We need the skin for the left side, looking toward the nose, of a small drone's cabin; one a year. It closes the side against drizzle and rotor wash, and carries no main load.

Datum: cabin middle lengthwise, ground for height. The frame is 870 mm long. Its outer face stands 260 mm from the centreline, upright from 626.4 mm down to 302 mm, then curves under at 110 mm radius. The belly skin's edge starts 68.3° round that curve.

Frame holes for 4 mm rivets:
- top rail, height 616.4 mm: at 0, ±160 and ±310 mm
- end hoops, at ±415 mm: height 450 mm, and 25° and 61° round the curve

Door latches pivot on threaded inserts in the hoops, at ±412 mm. Heights are 318 and 594 mm at the nose, 318 and 565 mm at the tail. Each insert's head is 7.9 mm across and 0.6 mm high. A latch stop is riveted 6.7 mm inboard of each pivot and 22.4 mm above it.

A skin that only sheds water and air can be thin, so I use 0.6 mm 5052 sheet, laser-cut flat with all its holes, rolled to the curve and painted white.

It runs the full 870 mm, flush with the hoops' ends, and wraps 68° round the bilge. That leaves a 0.6 mm joint to the belly skin, and 13 mm of sheet beyond the last rivet, about three rivet diameters.

Eleven rivets hold it, and four more hold the latch stops. Their holes are 4.2 mm.

The four latch holes are 8.6 mm, so each insert's head sits in the hole directly on the hoop. The sheet is as thick as the head is high, so the two end flush. The latch's screw then pulls on the frame and doesn't crush the skin.

The part in CadQuery (millimetres):

```python
"""Latch side panel."""

from math import cos, radians, sin
import cadquery as cq

ARM_Z = 717
SADDLE_H = 50
SPAR_H = 40
SPAR_TOP = ARM_Z - SADDLE_H
SPAR_Z = SPAR_TOP - SPAR_H
SKIN = 0.6
CABIN_X = 435
CABIN_Y = 260
CABIN_Z = 192
BILGE_R = 110
HOOP_W = 40
TUBE = 20
HOOP_X = CABIN_X - HOOP_W / 2
RAIL_TOP = SPAR_Z - SKIN
TOP_RAIL_Z = RAIL_TOP - TUBE / 2
BILGE_Y, BILGE_Z = CABIN_Y - BILGE_R, CABIN_Z + BILGE_R
SIDE_WRAP = 68
SIDE_RIVETS_X, SIDE_RIVETS_Z, SIDE_RIVET_ANGLES = (-310, -160, 0, 160, 310), (450,), (25, 61)
ENDS = {"Nose": -1, "Tail": 1}
FITTING_Z = {"Nose": (318, 594), "Tail": (318, 565)}
FITTING_W = 26
LATCH_X = 412
LATCH_SWING = 60
LATCH_STOP = 16
STOP_D = 8
RIVET_HOLE = 4.1
RIVET_NUT_ROOM = {5: 8.6, 6: 11}


def hoop_rivets(end):
    return [(ENDS[end] * HOOP_X, z) for z in SIDE_RIVETS_Z]


def rail_rivets():
    return [(x, TOP_RAIL_Z) for x in SIDE_RIVETS_X]


def latch_pivots(end):
    return [(ENDS[end] * LATCH_X, z) for z in FITTING_Z[end]]


def latch_stops(end):
    """The posts that the latches' backs meet."""
    swing, back = radians(LATCH_SWING), (FITTING_W + STOP_D) / 2
    return [(ENDS[end] * (LATCH_X + LATCH_STOP * cos(swing) - back * sin(swing)),
        z + LATCH_STOP * sin(swing) + back * cos(swing)) for z in FITTING_Z[end]]


def bilge_point(angle, lift):
    return (-(BILGE_Y + (BILGE_R + lift) * cos(radians(angle))), BILGE_Z - (BILGE_R + lift) * sin(radians(angle)))


def side_holes(points, size):
    return (
        cq.Workplane("XZ", origin=(0, -(CABIN_Y + SKIN), 0))
        .pushPoints(points)
        .circle(size / 2)
        .extrude(2, both=True)
    )


def bilge_holes(angle, size):
    normal = (0, -cos(radians(angle)), -sin(radians(angle)))
    return (
        cq.Workplane(cq.Plane(origin=(0, *bilge_point(angle, SKIN)), xDir=(1, 0, 0), normal=normal))
        .pushPoints([(x * HOOP_X, 0) for x in ENDS.values()])
        .circle(size / 2)
        .extrude(2, both=True)
    )


def make_latch_side_panel():
    panel = (
        cq.Workplane("YZ")
        .moveTo(*bilge_point(0, 0))
        .lineTo(-CABIN_Y, RAIL_TOP)
        .lineTo(-(CABIN_Y + SKIN), RAIL_TOP)
        .lineTo(*bilge_point(0, SKIN))
        .threePointArc(bilge_point(SIDE_WRAP / 2, SKIN), bilge_point(SIDE_WRAP, SKIN))
        .lineTo(*bilge_point(SIDE_WRAP, 0))
        .threePointArc(bilge_point(SIDE_WRAP / 2, 0), bilge_point(0, 0))
        .close()
        .extrude(CABIN_X, both=True)
    )
    pivots = [point for end in ENDS for point in latch_pivots(end)]
    rivets = rail_rivets() + [point for end in ENDS for point in hoop_rivets(end) + latch_stops(end)]
    panel = panel.cut(side_holes(pivots, RIVET_NUT_ROOM[5])).cut(side_holes(rivets, RIVET_HOLE + 0.1))
    for angle in SIDE_RIVET_ANGLES:
        panel = panel.cut(bilge_holes(angle, RIVET_HOLE + 0.1))
    return panel


result = make_latch_side_panel()
```
